This is the chassis plate of a child's tracked tank kit. The tank's units screw to it with 2.2 mm tapping screws. Datum: middle of its underside, x rearward, y right, in mm.

- From below, two gearboxes 18.8 wide lie against it, centred at y = ±27.5. Their clamps screw in at (-57.5, ±15) and (-60, ±40).
- Rear axle brackets: (57.5, ±35) and (67.5, ±35), seated 2 below the underside.
- A flat 53 x 36 circuit board, hung below: (-7.5, ±15) and (37.5, ±15).
- From above, turret: (-20, -12.5) and (-20, 27.5). Battery holder: (22.5, -20) and (27.5, 30).
- A plug of 7.3 x 5.7 passes through at (0.5, 21.5).
- Free area: holes for the same screws on a 5 mm grid.
- The wheels' inner faces are 90 apart.
- Each track pulls front and rear together with 4 N, 11 below the underside.
- 50,000 a year, for indoor use.

The deck has to hold many screws in a thin plate and resist the tracks' pull. I mould it in ABS, 140 x 85 x 2.5 mm, which leaves 2.5 mm to each wheel.

A 2.5 mm plate gives a screw too little thread. Bosses underneath, 2 to 6 mm high, bring each fixed screw to about two diameters or more. The board's bosses are the 6 mm ones, so that it hangs clear of the ribs.

The ribs are 1.5 mm thick and 5 mm deep, and run between the rows of holes. Four of them lift the section from about 110 to 540 mm⁴, before holes and draft. At 60% of the plate's thickness they limit sink marks on top.

Small pads beside the gearboxes leave 0.1 mm a side and locate them. The clamps' bosses have a conical lead-in to catch their long screws. A 9 x 7 mm window passes the plug. Four more windows and three shallow grooves complete the plate.

The model, in build123d:

```python
"""Deck."""

import math
from build123d import *

DRAFT, FINE_DRAFT = 1.0, 0.6  # degrees on moulded walls, and on bosses and boxes
SCREW_D = 2.2
PILOT = 1.75
PLAY = 0.2  # on the diameter of moulded running fits
REAR_X = 62.5
BOX_T = 18.8
SPLIT = BOX_T / 2
MOTOR_Y = 27.5
DECK_L, DECK_W, DECK_T, GRID = 140, 85, 2.5, 5
DECK_GROOVES, GROOVE_W = [(-47.5, 42), (0, 37), (47.5, 42)], 2  # middle and length, along the centre line
GROOVE_FLOOR = 1.2
LEAD_WINDOW = (0.5, 21.5, 9, 7)  # lets the holder's plug through
DECK_WINDOWS = [(-52.5, -22.5, 5, 7), (-37.5, -22.5, 5, 7), (45, 37.5, 12, 7), (25, 15, 7, 12), LEAD_WINDOW]
BOSS_D, BOSS_H, LOW_BOSS, SADDLE_BOSS, RX_BOSS = 2 * SCREW_D, 3.5, 2, 2.6, 6  # under the deck, so that each screw has two diameters of thread
DECK_RIB_T, DECK_RIB_H = 1.5, 5  # under the deck, between its rows of holes
LONG_RIBS = [(-65, 65, 2.5), (-50, -10, 12.5), (-15, 65, 27.5)]  # from x, to x, and y on both sides
CROSS_RIBS = [(-65, 11.5), (-55, 11.5), (-50, 12.5), (-10, 27.5), (40, 27.5), (65, 27.5)]  # x, and the reach to both sides
SADDLE_X = -60
SADDLE_SCREW_Y, SADDLE_SCREW_X = 12.5, GRID / 2
BRACKET_SCREW_Y = 35
TURRET_X, TURRET_Y = -22.5, 7.5
FOOT_Y = 20
FEET = [(TURRET_X + GRID / 2, TURRET_Y + side * FOOT_Y) for side in (-1, 1)]
HOLDER_X, HOLDER_Y = 25, 5
HOLDER_SCREWS = [(-GRID / 2, -5 * GRID), (GRID / 2, 5 * GRID)]
RX_X = 15
RX_HOLES = [(x, y) for x in (-22.5, 22.5) for y in (-15, 15)]
BASE = (Align.CENTER, Align.CENTER, Align.MIN)
SIDES = (-1, 1)


def lean(height, degrees=DRAFT):
    return abs(height) * math.tan(math.radians(degrees))


def post(places, d, root, tip, draft=FINE_DRAFT, mode=Mode.ADD):
    """Round bosses or core pins along z, d across at the root and drafted toward the tip."""
    ends = (d / 2, d / 2 - lean(tip - root, draft))[:: 1 if tip > root else -1]
    with Locations(*[(x, y, min(root, tip)) for x, y in places]):
        if draft:
            Cone(*ends, abs(tip - root), align=BASE, mode=mode)
        else:
            Cylinder(d / 2, abs(tip - root), align=BASE, mode=mode)


def bore(places, d, mouth, floor, draft=0):
    post(places, d, mouth, floor, draft, Mode.SUBTRACT)


def prism(outline, height, degrees):
    """A level outline raised (or, if height is negative, sunk) with walls that lean in by degrees."""
    face = outline.face()
    solid = Solid.extrude(face, Vector(0, 0, height))
    walls = [f for f in solid.faces() if abs(f.normal_at().Z) < 0.5]
    return solid.draft(walls, Plane(face.center(), z_dir=(0, 0, height)), degrees) if degrees else solid


def block(places, length, width, root, tip, draft=FINE_DRAFT, radius=0, mode=Mode.ADD):
    """Ribs, pads or pockets along z, at size at the root and drafted toward the tip."""
    with BuildSketch(Plane.XY.offset(root)) as outline:
        RectangleRounded(length, width, radius) if radius else Rectangle(length, width)
    with Locations(*places):
        add(prism(outline.sketch, tip - root, draft), mode=mode)


SADDLE_HOLES = [(-SADDLE_SCREW_X, -SADDLE_SCREW_Y), (SADDLE_SCREW_X, -SADDLE_SCREW_Y), (0, SADDLE_SCREW_Y)]
SADDLE_SCREWS = [(SADDLE_X + x, s * (MOTOR_Y + y)) for s in SIDES for x, y in SADDLE_HOLES[1:]]
BRACKET_SCREWS = [(REAR_X + t * GRID, s * BRACKET_SCREW_Y) for s in SIDES for t in SIDES]
DECK_BOSSES = {  # places by height
    BOSS_H: FEET[1:] + [(HOLDER_X + x, HOLDER_Y + y) for x, y in HOLDER_SCREWS],
    DECK_RIB_H: FEET[:1],  # it stands in a rib
    RX_BOSS: [(RX_X + x, y) for x, y in RX_HOLES],
    SADDLE_BOSS: SADDLE_SCREWS,
    LOW_BOSS: BRACKET_SCREWS}


def deck_holes():
    columns, rows = round(DECK_L / GRID), round(DECK_W / GRID) // 2
    fine = [((i + 0.5) * GRID - DECK_L / 2, j * GRID) for i in range(columns) for j in range(-rows, rows + 1) if j]
    coarse = [(3 * GRID * i, 3 * GRID * (j + 0.5)) for i in range(-4, 5) for j in range(-3, 3)]
    plain = [place for place in fine + coarse if all(math.dist(place, boss) > (BOSS_D + PILOT) / 2 for bosses in DECK_BOSSES.values() for boss in bosses)]
    return [(x, y) for x, y in plain if all(abs(x - wx) > l / 2 + 1.4 or abs(y - wy) > w / 2 + 1.4 for wx, wy, l, w in DECK_WINDOWS)]


with BuildPart() as deck:
    with BuildSketch():
        RectangleRounded(DECK_L, DECK_W, 1.5)
        for x, y, length, width in DECK_WINDOWS:
            with Locations((x, y)):
                RectangleRounded(length, width, 0.6, mode=Mode.SUBTRACT)
    extrude(amount=DECK_T)
    with BuildSketch(Plane.XY.offset(GROOVE_FLOOR)):
        for x, length in DECK_GROOVES:
            with Locations((x, 0)):
                SlotOverall(length, GROOVE_W)
    extrude(amount=DECK_T, mode=Mode.SUBTRACT)
    for start, end, y in LONG_RIBS:
        block([((start + end) / 2, s * y) for s in SIDES], end - start + DECK_RIB_T, DECK_RIB_T, 0, -DECK_RIB_H)
    for x, reach in CROSS_RIBS:
        block([(x, 0)], DECK_RIB_T, 2 * reach + DECK_RIB_T, 0, -DECK_RIB_H)
    block([(x, y + math.copysign(2, math.copysign(MOTOR_Y, y) - y)) for x, y in SADDLE_SCREWS], 2, 2 * (SADDLE_SCREW_Y - SPLIT - 2) - PLAY, 0, -LOW_BOSS)  # the gearboxes lie between these pads
    for height, places in DECK_BOSSES.items():
        post(places, BOSS_D, 0, -height)
        bore(places, PILOT + 0.1, -height, DECK_T, FINE_DRAFT)
    bore(SADDLE_SCREWS, 3.1, -SADDLE_BOSS, 0.8 - SADDLE_BOSS, 45)  # lead-in for the long screws
    pins = [Solid.make_cylinder(PILOT / 2, DECK_T + 2, Plane((x, y, -1))) for x, y in deck_holes()]
    add(Compound(pins), mode=Mode.SUBTRACT, clean=False)

result = deck.part
```
